- Job: one of four feet that carry a 45 kg benchtop lab instrument with 4 kg of labware.
- Above: a steel base plate 19.5 thick, its underside 22.5 above the bench, with an M8 thread right through.
- Between: a cover 1.5 thick lies against that underside and has a 24 mm round notch in its edge, centred on the thread. The foot must not touch it.
- Below: a bought rubber pad, 30 across and 1 thick, is glued on and stands on the bench.
- Load: 240 N if the instrument rocks on two feet, plus sideways drag when it is pushed.
- Environment: lab bench, wiped with cleaning agents; the foot is in view.
- Quantity: 600 a year.

The foot has to bridge 21.5 mm between pad and plate through a 24 mm notch. It is turned from 6061 bar in one chucking, with its M8 stud in one piece, so there is no separate screw to fit.

A 20 mm neck passes the cover with 2 mm to spare all round the notch. Its shoulder bears on the steel plate, so a sideways push isn't left to the stud alone. A relief of 6.2 mm, 2.5 long, lets that shoulder close flat. The stud is 14 long and stays inside the 19.5 plate.

The disc below is 35 across and 11 high, so the 30 mm pad lies fully on it and hides most of the parted face. On the pad, 240 N is only 0.34 MPa. The outside is painted; the thread stays bare.

The model, in build123d:

```python
"""Foot. Origin in the middle of its underside, on top of the pad and so 1 above the bench; the stud points up."""

from build123d import *

SHEET = 1.5
BAND_Z = 21
FOOT_D, FOOT_H, FOOT_NECK, FOOT_PAD, FOOT_STUD = 35, 12, 20, 1, 14
BASE_Z = BAND_Z + SHEET


def turned(*outline):
    """A body of revolution about z from its (radius, z) corners."""
    with BuildSketch(Plane.XZ) as section:
        Polygon(*outline, align=None)
    revolve(section.sketch, Axis.Z)


top = BASE_Z - FOOT_PAD
body, relief = FOOT_H - FOOT_PAD, 2.5
with BuildPart() as foot:
    turned((0, 0), (FOOT_D / 2, 0), (FOOT_D / 2, body - 0.5), (FOOT_D / 2 - 0.5, body), (FOOT_NECK / 2, body), (FOOT_NECK / 2, top), (3.1, top),
           (3.1, top + relief), (4, top + relief), (4, top + FOOT_STUD - 1), (3, top + FOOT_STUD), (0, top + FOOT_STUD))

result = foot.part
```
